This fork ends a welding robot's forearm and carries its wrist. The bend axis is y; x points forward.

- Forearm: joint face at x −158, 166 wide, 120 deep; M6 threads at y ±26, z ±45; holes for 6 mm pins, which are pressed into the fork, at y 0, z ±45, the upper one eased to 6.1 mm.
- Wrist: 80 mm wide, swings ±140°, sweeps to 120 mm behind the axis. A 2 mm notch in its left side, at x 54 to 58 and z 0, marks zero bend against a like notch in the fork's tip.
- Bend reducer: face at y −50, 63 mm pilot, six M4 on 71 mm.
- Bearing, 65 mm outside, 7 wide, ending at y 49.6; retainer with four M3 on 73 mm.
- A belt on each side, from the forearm to a 26 mm pulley on the axis, at y ±64 to ±75.
- Side covers on faces at y ±50, from x −69 forward; M4 at (10, ±49), (−49, ±22), (−53, 0).

Peak torque is 56 N m in roll and 33 N m in bend. Spatter and dust. 300 a year.

Hollow cheeks, a light arm and 300 a year point to a sand casting in A356, with a core in each cheek for the belt. Dies would not pay at that number.

The fork is 84 mm wide inside, 2 mm clear of the wrist on each side, and its root lies 134 mm behind the axis, outside the sweep. The outside continues the forearm's 166 × 120 mm section and rounds off about the bend axis. The outer skin is 4 mm beside the belt, and up to 12 mm above and below it.

Each cheek keeps an 8 mm web, from y 42 to 50, for the reducer and the bearing. Both seats are bored in line, since any offset would load the bearing.

The M6 screws go in from inside the fork through 19 mm of metal, so no heads show outside. They sit 52 mm from the roll axis, and 56 N m puts 270 N on each. Two pins locate the joint.

The part in CadQuery (millimetres):

```python
"""Wrist housing. Here x counts from the elbow's axis, so the bend axis lies at x = 640."""

import math
import cadquery as cq

FOREARM = 640
DRAFT, LEAD_IN = 1.5, 0.5
CLEARANCE = {3: 3.4, 4: 4.5, 5: 5.5, 6: 6.6, 8: 9, 10: 11, 12: 13.5, 16: 18}
ZERO_MARK_D = 2
SEAM = 482
DEPTH_HALF = 60
SKIN = 4
FULLNESS = 4.5
WIDTH_HALF = 83  # the covers clear the pulleys by 2 mm
SIDE_FACE = 50
FORK_ROOT = 506
FORK_HALF = 42
ARCH_TIP = 572
WAVE_BODY = 63


def polar(r, angle, about=(0, 0)):
    return about[0] + r * math.cos(math.radians(angle)), about[1] + r * math.sin(math.radians(angle))


def ring(count, circle, first=0, about=(0, 0)):
    return [polar(circle / 2, first + 360 * k / count, about) for k in range(count)]


def grid(du, dv, about=(0, 0)):
    return [(about[0] + a * du / 2, about[1] + b * dv / 2) for a in (-1, 1) for b in (-1, 1)]


def bored(d, depth):
    """A bore on the bend axis with its chamfer, from the +Y side face inward."""
    r, floor = d / 2, SIDE_FACE - depth
    wall = [(r + LEAD_IN, SIDE_FACE), (r, SIDE_FACE - LEAD_IN), (r, floor)]
    return (
        cq.Workplane("XY", origin=(FOREARM, 0, 0))
        .polyline([(0, SIDE_FACE), *wall, (0, floor)])
        .close()
        .revolve(360, (0, 0), (0, 1))
    )


def drilled(points, d):
    """Holes at (x, z) through the +Y cheek."""
    return cq.Workplane("XZ", origin=(0, SIDE_FACE, 0)).pushPoints(points).circle(d / 2).extrude(10)


def section(half, high, n, slope):
    """The upper half of the outline across X: its points (y, z) and end tangents. n: 2 is an ellipse, 6 nearly square. The sides lean in by the draft."""
    lean = min(slope * high, 0.6 * half)
    fine = []
    for k in range(401):
        t = k * math.pi / 400
        rise = abs(math.sin(t)) ** (2 / n) if 0 < k < 400 else 0
        fine.append(((half - lean * rise) * math.copysign(abs(math.cos(t)) ** (2 / n), math.cos(t)), high * rise))
    run = [0]
    for a, b in zip(fine, fine[1:]):
        run.append(run[-1] + math.dist(a, b))
    points = [fine[0]]
    for k in range(1, 12):
        s = run[-1] * k / 12
        i = max(j for j, length in enumerate(run) if length <= s)
        part = (s - run[i]) / (run[i + 1] - run[i])
        points.append(tuple(a + (b - a) * part for a, b in zip(fine[i], fine[i + 1])))
    points.append(fine[-1])
    step = run[-1] / 12 / math.hypot(lean, high)
    return points, [(-lean * step, high * step), (-lean * step, -high * step)]


def upper_half(x, wall=0):
    """The upper half of the forearm's section at x, still open along the parting plane."""
    points, ways = section(WIDTH_HALF - wall, DEPTH_HALF - wall, FULLNESS, math.tan(math.radians(DRAFT)))
    return cq.Workplane("YZ", origin=(x, 0, 0)).spline(
        points, tangents=ways, parameters=list(range(13)), scale=False
    )


def forearm(x, wall=0):
    """The forearm's section, extruded from x to the bend axis."""
    points, ways = section(WIDTH_HALF - wall, DEPTH_HALF - wall, FULLNESS, math.tan(math.radians(DRAFT)))
    return (
        upper_half(x, wall)
        .spline(
            [(-y, -z) for y, z in points],
            tangents=[(-y, -z) for y, z in ways],
            parameters=list(range(13)),
            scale=False,
        )
        .close()
        .extrude(FOREARM - x)
    )


SEAM_SCREWS = grid(52, 90)
SEAM_PINS = [(0, -45), (0, 45)]
BEND = (FOREARM, 0)
J5_CASE_SCREWS, RETAINER_SCREWS = ring(6, 71, 30, BEND), ring(4, 73, 45, BEND)
ARCH_SCREWS = [(650, -49), (650, 49), (591, -22), (587, 0), (591, 22)]

# The forearm's section runs on to the bend axis and swings round it
tip = upper_half(FOREARM).close().revolve(180, (0, 0), (1, 0))
body = forearm(SEAM).union(tip)

# The fork opens both ways from the parting plane
fork_root, fork_mouth = [
    cq.Sketch()
    .rect(740 - FORK_ROOT + 2 * grow, 2 * (FORK_HALF + grow))
    .vertices()
    .fillet(6 + grow)
    for grow in (0, 1.3)
]
fork = (
    cq.Workplane("XY", origin=((FORK_ROOT + 740) / 2, 0, 0))
    .placeSketch(fork_root, fork_mouth.moved(cq.Location(cq.Vector(0, 0, 64))))
    .loft()
)
body = body.cut(fork).cut(fork.mirror("XY"))

# The belt's tunnel, in both cheeks
room = forearm(SEAM - 10, SKIN).intersect(
    cq.Workplane("XY").box(180, 40, 92, centered=(False, False, True)).translate((440, SIDE_FACE + 2, 0))
)
body = body.cut(room).cut(room.mirror("XZ"))

# The seats of the wrist's covers
arch = (
    cq.Workplane("XZ", origin=(0, SIDE_FACE, 0))
    .polyline([(ARCH_TIP - 13, 0), (618, -72), (716, -72), (716, 72), (618, 72)])
    .close()
    .extrude(-(WIDTH_HALF - SIDE_FACE + 1))
    .edges("<X")
    .fillet(42)
    .edges("|Y")
    .edges("<Z or >Z")
    .fillet(11)
)
body = body.cut(arch).cut(arch.mirror("XZ"))

# The seam's pins and screws
seam = cq.Workplane("YZ", origin=(SEAM, 0, 0))
body = (
    body.cut(seam.pushPoints(SEAM_PINS).circle(6 / 2).extrude(9))
    .cut(seam.pushPoints(SEAM_SCREWS).circle(CLEARANCE[6] / 2).extrude(25))
    .cut(cq.Workplane("YZ", origin=(FORK_ROOT - 5, 0, 0)).pushPoints(SEAM_SCREWS).circle(18 / 2).extrude(6))
)

# The right cheek: J5's seat, its case screws and the cover's screws
body = body.cut(bored(WAVE_BODY, 9).mirror("XZ")).cut(drilled(J5_CASE_SCREWS + ARCH_SCREWS, 4).mirror("XZ"))

# The left cheek: the bearing's seat, its retainer, the cover's screws and the zero mark
body = (
    body.cut(bored(65, 9))
    .cut(drilled(ARCH_SCREWS, 4))
    .cut(drilled(RETAINER_SCREWS, 3))
    .cut(drilled([(FOREARM + DEPTH_HALF - 1.5, 0)], ZERO_MARK_D))
)

result = body
```
